Above and below a row of fuses and terminals in a control cabinet, loose wires must be led away tidily. One of these parts lies on each side of the row. Lengths are from the middle of its seat.

- The seat is a flat steel panel between two walls 484 mm apart, with 4.1 mm holes at −200, 0 and 200 mm.
- The devices' wire entries lie 21.5, 29.5 and 54.5 mm in front of the seat. Wires should run straight across from them, and be laid in from the front with their ends already fitted.
- The nearest device stands 44 mm from the part's centreline; on the far side the panel ends after 21 mm.
- An upright duct, from 215 to 240 mm right, joins the two parts. Wires pass between, and one shape must serve above and below.
- A lid must snap on and come off by hand.
- Wires are 0.5 to 1.5 mm², some at 400 V.
- 1,200 a year.

PVC insulates the wires from the steel panel and can be extruded in one constant section. The duct is sawn to 478 mm, which leaves 3 mm at each end, then slotted and drilled.

It is 40 mm wide and 78.5 mm high, with a 2 mm floor and 1.6 mm walls. Both walls have 23 slots at 20 mm pitch, open at the front, so a wire with its ferrule on is laid in rather than threaded.

Each slot widens from 4 to 8 mm in two windows, centred about 30 and 58 mm above the seat. They span 18 to 42 mm and 46 to 70 mm, which takes in all three levels of wire entries. The necks hinder the wires from slipping forward, but at 4 mm they don't hold a single wire, which is at most about 3.5 mm thick; the lid keeps the wires in the duct.

The slots also part the walls into fingers that spring inward for the lid. A bead near their tips stands out 0.5 mm to hold it.

At the right end the last finger is cut away above 24 mm, for wires to the upright duct. This is done in both walls, so the same piece fits above or below. Three 4.2 mm holes take rivets.

CAD program (build123d, mm):

```python
"""Cross duct."""

from build123d import *

DUCT_H = 80
DUCT_WIDE = 40
DUCT_FLOOR = 2
DUCT_WALL = 1.6
DUCT_SLOT = 20
CROSS_DUCT = 478
CROSS_RIVETS = (-200, 0, 200)
SLOT_NECK = 4
SLOT_WINDOW = 8
DUCT_HOLE = 4.2
SLOT_ROOT, SLOT_WINDOWS, SLOT_WINDOW_L = 0.25, (0.38, 0.72), 0.3  # shares of a duct's height
CROSS_GAPS = [(side, 220, 241, 24, 82) for side in (-1, 1)]  # toward the link duct


def outline(points):
    """A polygon; a corner given as (x, y, radius) is rounded."""
    with BuildSketch(mode=Mode.PRIVATE) as sketch:
        with BuildLine():
            Polyline(*[p[:2] for p in points], close=True)
        make_face()
        for x, y, radius in (p for p in points if len(p) == 3):
            fillet(sketch.vertices().sort_by_distance((x, y, 0))[0], radius)
    return sketch.sketch


def both_sides(half):
    """The points of a profile's right half, followed by their mirror images."""
    return half + [(-p[0], *p[1:]) for p in reversed(half)]


def rectangles(width, height, at=((0, 0),), radius=0, turn=0):
    with BuildSketch(mode=Mode.PRIVATE) as sketch, Locations(*at):
        RectangleRounded(width, height, radius, turn) if radius else Rectangle(width, height, turn)
    return sketch.sketch


def circles(diameter, at=((0, 0),), flats=None):
    with BuildSketch(mode=Mode.PRIVATE) as sketch, Locations(*at):
        Circle(diameter / 2)
        if flats:
            Rectangle(flats, 2 * diameter, mode=Mode.INTERSECT)
    return sketch.sketch


def pad(sketch, start, end, on=Plane.XY, taper=0, mode=Mode.ADD):
    """Extrudes a sketch on a plane, from one height over it to another; taper narrows it on the way."""
    way = on.z_dir if end > start else -on.z_dir
    faces = [on.offset(start) * face for face in sketch.faces()]
    extrude([f if f.normal_at().dot(way) > 0 else -f for f in faces], abs(end - start), taper=taper, mode=mode)


def pocket(sketch, start, end, on=Plane.XY, taper=0):
    pad(sketch, start, end, on, taper, Mode.SUBTRACT)


def slot_places(length, pitch):
    count = int(length / pitch)
    return [pitch * (i - (count - 1) / 2) for i in range(count)]


def duct_section(width, height):
    w, h = width / 2, height
    return both_sides([(w, 0), (w, h - 10), (w - 1.8, h - 8), (w - 1.8, h - 4.5), (w - 1.3, h - 4.5), (w - 1.3, h - 3), (w - 2, h - 1.5), (w - 1.8 - DUCT_WALL, h - 1.5),
                       (w - 1.8 - DUCT_WALL, h - 8.6), (w - DUCT_WALL, h - 10.6), (w - DUCT_WALL, DUCT_FLOOR)])


length = CROSS_DUCT
width = DUCT_WIDE
height = DUCT_H
holes = CROSS_RIVETS
pitch = DUCT_SLOT
gaps = CROSS_GAPS
bore = DUCT_HOLE

with BuildPart() as trunking:
    pad(outline(duct_section(width, height)), -length / 2, length / 2, Plane.YZ)
    with BuildSketch(Plane.XZ), Locations(*[(x, 0) for x in slot_places(length, pitch)]):
        with Locations((0, height)):
            SlotOverall(2 * (1 - SLOT_ROOT) * height, SLOT_NECK, 90)
        if pitch == DUCT_SLOT:
            with Locations(*[(0, share * height) for share in SLOT_WINDOWS]):
                SlotOverall(SLOT_WINDOW_L * height, SLOT_WINDOW, 90)
    extrude(amount=width / 2, both=True, mode=Mode.SUBTRACT)
    for side, x0, x1, z0, z1 in gaps:
        pocket(rectangles(x1 - x0, z1 - z0, [((x0 + x1) / 2, (z0 + z1) / 2)], 1.5), 0, -side * width, Plane.XZ)
    pocket(circles(bore, [(x, 0) for x in holes]), 0, DUCT_FLOOR)

result = trunking.part
```
